- Hangs a small diaphragm pump beside the sloping flank of a drone's plastic tank.
- Datum: the edge where the tank's flat floor meets its flank; x inward along the floor, y along the edge, z up.
- The flank rises outward from the edge at 40°, and the pump is to lie parallel to it.
- Tank: M4 inserts in the floor, facing down, at x = 16 and 40, y = ±19. Moulding scatters them by a few tenths.
- Pump: 388 g, with four M4 threads in its feet on a 40 x 48 mm pattern, the 48 along y. Screw heads are 2.2 mm high and must not touch the tank.
- Landing shock: 3 g.
- Spray and pump vibration.
- 300 a year.

Two flat seats at 40° to each other make this a sheet part with one bend. It is cut by laser and bent from 2 mm 5052-H32, which bends well at an inside radius of 2 mm.

The bend lies 8 mm outside the tank's edge. That leaves 4.7 mm between the slanted leaf and the flank, so the 2.2 mm screw heads clear the tank by 2.5 mm.

At 3 g the pump weighs 11.4 N. Even at the leaf's full 66 mm that is 0.75 N m, or 18 MPa across the 62 mm width, far below yield.

The holes for the tank's M4 inserts are 5 mm, to float with the moulding's scatter. Those for the pump are 4.5 mm. The 62 mm width leaves 4.7 mm of metal outside the pump's holes. The piece is tumbled and anodised.

CAD program (FreeCAD, mm):

```python
"""Pump bracket.

The origin is the sharp outer corner of the bend, midway along it: 8 mm outside the tank's edge and 2 mm below its floor.
PUMP_Y, PUMP_BEND_X and SHELF_SCREWS are measured from the drone's centre; PUMP_SCREWS from the origin, with x down the slope.
"""

import math

import FreeCAD as App
import Part
from FreeCAD import Vector

CLEAR = {3: 3.4, 4: 4.5, 5: 5.5}
PUMP_Y, PUMP_SLOPE, PUMP_BEND_X = -32, 40, -84
SHELF_T, SHELF_W, SHELF_FOOT, SHELF_L, SHELF_HOLE = 2, 62, 58, 66, 5  # pump bracket
SHELF_SCREWS = [(x, PUMP_Y + y) for x in (-60, -36) for y in (-19, 19)]
PUMP_SCREWS = [(x, y) for x in (-56, -16) for y in (-24, 24)]


def sin(degrees):
    return math.sin(math.radians(degrees))


def cos(degrees):
    return math.cos(math.radians(degrees))


def tan(degrees):
    return math.tan(math.radians(degrees))


def polar(radius, angle):
    return Vector(radius * cos(angle), 0, radius * sin(angle))


def near(edges, point):
    """The edge whose middle is nearest to a point."""
    return min(edges, key=lambda e: e.CenterOfMass.distanceToPoint(point))


origin = Vector(0, 0, 0)
top = Vector(SHELF_T * tan(PUMP_SLOPE / 2), 0, SHELF_T)
tip, normal = polar(SHELF_L, 180 - PUMP_SLOPE), polar(SHELF_T, 90 - PUMP_SLOPE)

section = Part.Face(Part.makePolygon([
    origin, Vector(SHELF_FOOT, 0, 0), Vector(SHELF_FOOT, 0, SHELF_T), top, tip + normal, tip, origin,
]))
section.translate(Vector(0, -SHELF_W / 2, 0))
bracket = section.extrude(Vector(0, SHELF_W, 0))
bracket = bracket.makeFillet(2 * SHELF_T, [near(bracket.Edges, origin)])
bracket = bracket.makeFillet(SHELF_T, [near(bracket.Edges, top)])

holes = [
    Part.makeCylinder(SHELF_HOLE / 2, SHELF_T, Vector(x - PUMP_BEND_X, y - PUMP_Y, 0))
    for x, y in SHELF_SCREWS
]
holes += [
    Part.makeCylinder(CLEAR[4] / 2, SHELF_T, Vector(x, y, 0)).rotated(origin, Vector(0, 1, 0), PUMP_SLOPE)
    for x, y in PUMP_SCREWS
]

result = bracket.cut(holes)
Part.show(result)
```
